In a toy quadcopter that flips and lands upside down, a flat battery cell lies loose in a pocket under the circuit board, and something must hold it down and keep the board's solder side off its soft skin. Measured from the centre of the cell's top face, which is 22 mm long in x and 17 mm wide, the board's underside is 2.7 mm above; parts hang up to 1.4 mm below the board and clipped pins 0.5 mm, and four 0.7 mm leads rise from the cell at x = 10.5 mm. The cell weighs 4.6 g, and 100,000 craft a year are put together by hand.

Soft foam suits a gap whose roof is uneven. At 2 mm thick the pad leaves 0.7 mm to the bare board, so only the taller parts touch it. The tallest press in by up to 0.7 mm, a squeeze of at most 35%, and that holds the cell down. A pad of 1.3 mm would only just touch them. One of 2.7 mm would be squeezed by more than half.

The clipped pins stop 0.2 mm above the foam, and the taller parts keep them off the cell if it is thrown upward.

The pad is as wide as the cell but 21 mm long. Set flush with the cell's end at x = −11 mm, it stops at x = 10 mm, just short of the leads. It is die cut from self-adhesive strip, one pad a stroke, and the fitter sticks it straight onto the cell.

The model, in CadQuery:

```python
"""Foam pad. The origin is the middle of its underside, which lies on the cell's top face at x = -0.5."""

import cadquery as cq

CELL_W = 17
PAD_L, PAD_T, PAD_CORNER_R = 21, 2, 1

result = (
    cq.Workplane("XY")
    .rect(PAD_L, CELL_W)
    .extrude(PAD_T)
    .edges("|Z")
    .fillet(PAD_CORNER_R)
)
```
